One rear wheel of our 355 g toy isn't driven and must run freely, so that the toy can curve. Please design its body; 100,000 a year, indoor floors, no grease.

Zero is the tyre's middle plane, outboard positive. The wheel turns on an acetal journal that tapers from 4.4 mm across at −12.3 to 4.72 at +2.95, where a 6.6 mm head begins. At −12.3 a flat face limits it inboard. The tyre is soft, 5.5 wide and 28 outside, with a 23.4 bore and a V-groove, 0.5 deep, round its middle. It has 3.5 mm of room either side of zero. Half the toy's weight, 1.7 N, may rest on this wheel.

The journal is acetal and runs dry, so I mould the wheel in PA6: two unlike plastics rub with less wear and squeak than acetal on itself.

The bore follows the journal's taper. It is 4.6 mm at the inner end and 4.92 at the outer, which keeps 0.2 mm of play all along. The taper is also the 0.6 degree draft that the core pin needs. The hub runs from −12.1 to +2.75 and leaves 0.2 mm at each end, so the wheel can't be pinched between head and face. Over that length of nearly 15 mm, the play lets the tread wobble by only about 0.2 mm. A hub of 7.2 mm at its ends leaves about 1.3 mm of wall round the inner end of the bore.

The rim is 24 mm across, so the tyre is stretched on, and a 0.5 mm bead sits in its groove. A 1.3 mm web in the middle joins rim and hub.

The model, in CadQuery:

```python
"""Idle wheel."""

import math
import cadquery as cq

DRAFT = 0.6
PLAY = 0.2  # running fits of mouldings, on the diameter
SIDES = (-1, 1)
LINK_Y = 14.5
LINK_T = 2.6
JOURNAL = 4.4
TYRE_W = 5.5
TRACK = 59
RIM_D = 24
HUB_Y = LINK_Y + LINK_T / 2 + PLAY + 1.2
RIM_BEAD = 0.5


def tan(degrees):
    return math.tan(math.radians(degrees))


def post(d, root, tip):
    """A boss or core pin along z: d across at its tip, and wider toward its root by the draft."""
    length = abs(tip - root)
    return cq.Workplane(
        obj=cq.Solid.makeCone(
            d / 2 + length * tan(DRAFT), d / 2, length, cq.Vector(0, 0, root), cq.Vector(0, 0, tip - root)
        )
    )


def both_sides(half):
    """A symmetric outline from its half at y >= 0."""
    return half + [(x, -y) for x, y in reversed(half) if y]


def bead(radius):
    """The ring round a rim that keeps the tyre on."""
    return (
        cq.Workplane("XZ")
        .polyline(both_sides([(radius + RIM_BEAD, 0.3), (radius - 0.1, 1), (radius - 1, 1)]))
        .close()
        .revolve(360, (0, 0, 0), (0, 1, 0))
    )


def wheel_body(hub, inner_end):
    """z points outward, from the middle of the tyre."""
    half = TYRE_W / 2
    wheel = cq.Workplane("XY").circle(RIM_D / 2).extrude(half, both=True).union(bead(RIM_D / 2))
    for side in SIDES:
        wheel = wheel.cut(post(RIM_D - 2.8, side * (half + 1), side * 0.65))
    return wheel.union(post(hub, 0, half)).union(post(hub, 0, inner_end - TRACK / 2))


wheel = wheel_body(JOURNAL + 2.8, HUB_Y + PLAY)
result = wheel.cut(post(JOURNAL + PLAY, TYRE_W, HUB_Y - TRACK / 2))
```
